This door closes a battery bay in the flat tail panel of a site robot and keeps the pack from sliding out. It opens downward. Heights count from the hinge pin, widths from the bay's middle.

- Bay opening: 100 mm to each side, from 5 to 129 mm high.
- Screw heads on the panel leave 115 mm to each side, and 135 mm of height at the middle.
- Two hinges, 84 mm to each side; each leaf has two M4 screws 20 mm apart, at height 15 mm.
- Two flush lever latches, 82 mm to each side, at height 74 mm. Each needs a 24.4 x 92.4 mm cutout in 2 mm sheet, and hooks behind the opening's upper edge.
- The pack's handle lies at height 92.5 mm. Stops 42 mm to each side must hold it against 240 N in a jolt.
- Rain, mud and daily use. We build 40 a year.

The latches clip into 2 mm sheet, so the door is a flat 2 mm steel plate, laser-cut, tumbled so that no edge cuts a hand, and powder coated.

It measures 220 x 132 mm with 4 mm corners. That covers the opening by 10 mm at the sides, 3 mm below and 5 mm above, and stays clear of the screw heads. Four 5.4 mm holes take press-in nuts for the hinges, and two of 7.1 mm take press-in standoffs as stops.

In a jolt the plate spans from the hinges to the latch hooks. With 240 N at height 92.5 mm the moment is about 6.4 Nm. Between the latch cutouts, less the stops' holes, 125 mm of width remains, with a section modulus of 84 mm³. That makes 77 MPa, where this steel yields at 140 MPa or more. No folded rim is needed.

The part in CadQuery (millimetres):

```python
"""Battery door, in the robot's axes: x to the tail, y from the bay's middle, z up from the ground. The hinge pin lies at z = 212."""

import cadquery as cq

CLINCH_HOLE = {3: 4.2, 4: 5.4, 5: 6.4}
STANDOFF_HOLE = {3: 4.2, 4: 7.1}


def grid(us, vs):
    return [(u, v) for u in us for v in vs]


def both(half):
    return -half, half


HULL_T = 2
SKIN_T = 1.5
TAIL_X = 465
TAIL_FACE = TAIL_X + HULL_T
CROSS_TOP = 218
STRIP_T = 5
BATTERY_Z = CROSS_TOP + SKIN_T + STRIP_T
HANDLE_Z = 80
DOOR_Y = 110
DOOR_Z = (214, 346)
DOOR_AXIS = (TAIL_FACE + 7, 212)
DOOR_HINGE_Y = 84
HINGE_SCREWS = grid(both(10), [15])
DOOR_STOPS = grid(both(42), [BATTERY_Z + HANDLE_Z])
LATCH_Y = 82
LATCH_Z = 286


def make_battery_door():
    hinge_holes = [(y + u, DOOR_AXIS[1] + v) for y in both(DOOR_HINGE_Y) for u, v in HINGE_SCREWS]
    latches = (
        cq.Sketch()
        .push(grid(both(LATCH_Y), [LATCH_Z]))
        .rect(2 * 12.2, 2 * 46.2)
        .reset()
        .vertices()
        .fillet(2)
    )
    return (
        cq.Workplane("YZ", origin=(TAIL_FACE, 0, 0))
        .moveTo(0, sum(DOOR_Z) / 2)
        .rect(2 * DOOR_Y, DOOR_Z[1] - DOOR_Z[0])
        .extrude(HULL_T)
        .edges("|X")
        .fillet(4)
        .pushPoints(hinge_holes)
        .circle(CLINCH_HOLE[4] / 2)
        .cutBlind(HULL_T)
        .pushPoints(DOOR_STOPS)
        .circle(STANDOFF_HOLE[4] / 2)
        .cutBlind(HULL_T)
        .cut(cq.Workplane("YZ", origin=(TAIL_FACE, 0, 0)).placeSketch(latches).extrude(HULL_T))
    )


result = make_battery_door()
```
